Close the top of the rig's hydraulic tank. Seen from above, with the tank's centre as origin, the walls measure 780 in x and 910 in y over the outside. They are 5 thick and will be welded to your part.

A baffle crosses the tank at y 0. Oil is drawn off on the -y side, so the return filter belongs on the +y side. The filter's body is 160 across and hangs into the tank. Its flange, 240 x 180, is held by two M8 screws 210 apart, and it weighs 10 kg. A breather with an M22 x 1.5 stud, 10 long, is also needed. The roof hatch above opens 580 x 680, with its centre at x 10, y 15. The tank is vented. 12 a year.

There is no pressure to hold, so a flat plate will do: S235, laser-cut to 804 x 934 with corners of 10 radius. It stands 12 past the walls all round, which gives the weld a ledge to lie on.

The plate is 10 thick, twice the walls, because it holds the threads itself. M8 and M22 x 1.5 are tapped straight into it, and no bosses have to be welded on.

The filter's hole is 162, at y 250, well inside the return side. Its two M8 threads stand 105 to each side. The breather sits at x 200, y -250, across the baffle from the returning oil. Both lie under the roof hatch, so the filter can be lifted out and the breather changed without taking off the roof. All holes are cut in the same pass as the outline, those for M8 at 6.8 and the one for M22 x 1.5 at 20.5, ready for the tap. The model shows them at the threads' full 8 and 22, so the cutting file must be changed there.

The model, in FreeCAD:

```python
"""Tank top."""

import FreeCAD as App
import Part
from FreeCAD import Vector

PORT = 22
TANK = (780, 910, 1050)
TANK_PLATE_T = 10
TANK_BREATHER = (200, -250)
FILTER_D = 160
FILTER_AT = (0, 250)
FILTER_HOLES = ((-105, 0), (105, 0))

width, depth = TANK[0] + 24, TANK[1] + 24
top = Part.makeBox(width, depth, TANK_PLATE_T, Vector(-width / 2, -depth / 2, 0))
corners = [e for e in top.Edges if abs(e.CenterOfMass.z - TANK_PLATE_T / 2) < 1e-6]
top = top.makeFillet(10, corners)

holes = [Part.makeCylinder(FILTER_D / 2 + 1, TANK_PLATE_T, Vector(*FILTER_AT, 0))]
for x, y in FILTER_HOLES:
    at = Vector(FILTER_AT[0] + x, FILTER_AT[1] + y, 0)
    holes.append(Part.makeCylinder(8 / 2, TANK_PLATE_T, at))
holes.append(Part.makeCylinder(PORT / 2, TANK_PLATE_T, Vector(*TANK_BREATHER, 0)))

result = top.cut(holes)
Part.show(result)
```
